Two motor leads on a toy robot climb out of the deck, pass through a clear dome and come down to their pins in front. This part guides them over. Datum: the deck's surface where they rise.
- Leads: two, 1.2 mm thick, threaded by a pupil; their colours should stay visible all the way.
- Deck: a 3.5 mm hole at the datum.
- Dome: a 6.6 mm hole straight above, where the skin is about 18 mm up. The dome's top is 36 mm high.
- Pins: a pair 5 mm apart, centred 89.3 mm forward and 15.8 mm outward, which is 90.7 mm away in a straight line. Their plugs reach 9.8 mm up.
- Nothing may stand higher than 74 mm.
- It should stand by itself, and give way to a knock.
- 60,000 a year.

A soft tube that is moulded straight would push back against the dome and the plugs, so I mould it in its final arch. It rises straight for 21.5 mm, through the skin, and then follows three arcs of 30, 48 and 62 mm radius. The top is at 59 mm, and the end points down at the pins from about 14 mm up, just above the plugs.

TPE bends when knocked and springs back. At 7 mm across it sits tight in the 6.6 mm hole, and it is too big to slip through the deck.

The bore is 3.6 mm square, with room for both leads side by side. Windows, 6.2 mm long, open it from above and below in turn, every 11 mm on each side, so the colours show between two rails. They help the mould too. The bore is formed by a loose curved mandrel, and steel reaching in through the windows holds it steady. The soft sleeve is then pulled off its end.

CAD program (CadQuery, mm):

```python
"""Sleeve."""

from math import cos, radians, sin
import cadquery as cq

SLEEVE_D, SLEEVE_BORE, SLEEVE_RAIL, WINDOWS, WINDOW_PITCH, WINDOW_LENGTH = 7, (3.6, 3.6, 0.5), 2.6, 26, 11, 6.2  # the bore is square, with round corners
SLEEVE_STRAIGHT = 21.5
SLEEVE_ARCS = [(30, 50), (48, 88), (62, 27)]  # radius, angle
SLEEVE_LENGTH = SLEEVE_STRAIGHT + sum(r * radians(a) for r, a in SLEEVE_ARCS)


def arch():
    """The sleeve's middle line in its own plane, from its rear end on the deck: x runs toward the pins, y is up."""
    path = cq.Workplane("XY").lineTo(0, SLEEVE_STRAIGHT)
    heading = 90
    for radius, angle in SLEEVE_ARCS:
        chord = 2 * radius * sin(radians(angle / 2))
        way = radians(heading - angle / 2)
        path = path.tangentArcPoint((chord * cos(way), chord * sin(way)), relative=True)
        heading -= angle
    return path.wire().val()


def on_arch(path, distance):
    """A place on the arch, that far from its rear end: x runs along it, y points out of the bend."""
    part = distance / SLEEVE_LENGTH
    return cq.Location(cq.Plane(path.positionAt(part), path.tangentAt(part), (0, 0, 1)))


def make_sleeve():
    """Two rails with half loops above and below in turn."""
    path = arch()
    width, height, corner = SLEEVE_BORE
    bore = cq.Sketch().rect(width, height).vertices().fillet(corner)
    sleeve = (
        cq.Workplane("XZ")
        .circle(SLEEVE_D / 2)
        .sweep(path)
        .cut(cq.Workplane("XZ").placeSketch(bore).sweep(path))
    )

    window = cq.Workplane("XY").box(WINDOW_LENGTH, SLEEVE_D, 2 * SLEEVE_D).edges("|Z").fillet(0.6).val()
    windows = []
    for k in range(WINDOWS):
        place = on_arch(path, SLEEVE_LENGTH - (k + 0.5) * WINDOW_PITCH / 2)
        side = cq.Location((0, (1 if k % 2 else -1) * (SLEEVE_RAIL + SLEEVE_D) / 2, 0))
        windows.append(window.moved(place * side))
    return sleeve.cut(cq.Workplane(obj=cq.Compound.makeCompound(windows)))


result = make_sleeve()
```
